At the very top of a coffee mill, this hand-turned part clamps a locking collar to the end of the spindle. It screws on to an M6 stud, of which 14.1 mm stands above an 18 mm washer. To change the grind, the user slackens it until the collar can rise 12.2 mm, and it must not come off the stud at that point. Fingers do most of the turning, but a 4 mm rod must be able to tighten or free it with 2 N m. The spot is in plain view, is touched daily, and no coffee reaches it. 1,500 are made each year.

Many turns by hand call for a round, smooth head, so the cap ends in a 21 mm ball. It is turned from 11SMnPb30 bar, which cuts cleanly and is acceptable away from the coffee, then tumbled and browned.

A 6 mm flat band runs round the ball's middle. A 4.5 mm cross hole goes through it for the rod, and the band gives the drill a flat start. Below the ball a 12 mm neck leads to a flange 17.4 mm across, which covers nearly the whole washer and spreads the clamping force.

The thread starts right at the lower face, so when the cap has risen 12.2 mm it still holds 14.1 − 12.2 = 1.9 mm of stud. It is 16 mm deep, so the stud never touches its end before the flange clamps. A 5 mm hole continues to the cross hole and lets the tap run out. The whole cap is 28.5 mm high.

The part in OpenSCAD (millimetres):

```openscad
// Ball cap.

$fn = 96;

STUD_D = 6;
BALL_D = 21;
BALL_H = 18.5;
BAND_H = 6;
CAP_H = 28.5;
TOMMY_D = 4.5;
CAP_THREAD_L = 16;

NECK_FILLET = 2.5;
ARC_STEPS = 24;
eps = 0.01;

// Points of the arc of radius r from p to q, counterclockwise.
function radius_arc(p, q, r) =
    let (
        d = q - p,
        l = norm(d),
        c = (p + q) / 2 + [-d.y, d.x] / l * sqrt(r * r - l * l / 4),
        a = atan2(p.y - c.y, p.x - c.x),
        sweep = 2 * asin(l / (2 * r))
    )
    [for (i = [0:ARC_STEPS])
        let (t = a + sweep * i / ARC_STEPS)
        c + r * [cos(t), sin(t)]];

// Flange, hollow neck, and a ball with a flat band round its middle.
module cap_outline() {
    low = [BALL_D / 2, BALL_H - BAND_H / 2];
    high = [BALL_D / 2, BALL_H + BAND_H / 2];
    dome_h = CAP_H - high.y;
    dome_r = (pow(high.x, 2) + pow(dome_h, 2)) / (2 * dome_h);

    intersection() {
        // Round the two inner corners of the neck.
        offset(r = -NECK_FILLET)
            offset(delta = NECK_FILLET)
                polygon(concat(
                    [[0, 0], [8.7, 0], [8.7, 4], [6, 5]],
                    radius_arc([6, 9.5], low, BALL_D / 2),
                    radius_arc(high, [0, CAP_H], dome_r)
                ));
        // Keep the profile on one side of the axis.
        translate([0, -1])
            square([BALL_D, CAP_H + 2]);
    }
}

module cap() {
    difference() {
        rotate_extrude()
            cap_outline();
        translate([0, 0, -eps])
            cylinder(d = STUD_D, h = CAP_THREAD_L + eps);  // M6
        translate([0, 0, -eps])
            cylinder(r = STUD_D / 2 - 0.5, h = BALL_H + eps);
        translate([0, 0, BALL_H])
            rotate([0, 90, 0])
                cylinder(d = TOMMY_D, h = 2 * BALL_D, center = true);
    }
}

cap();
```
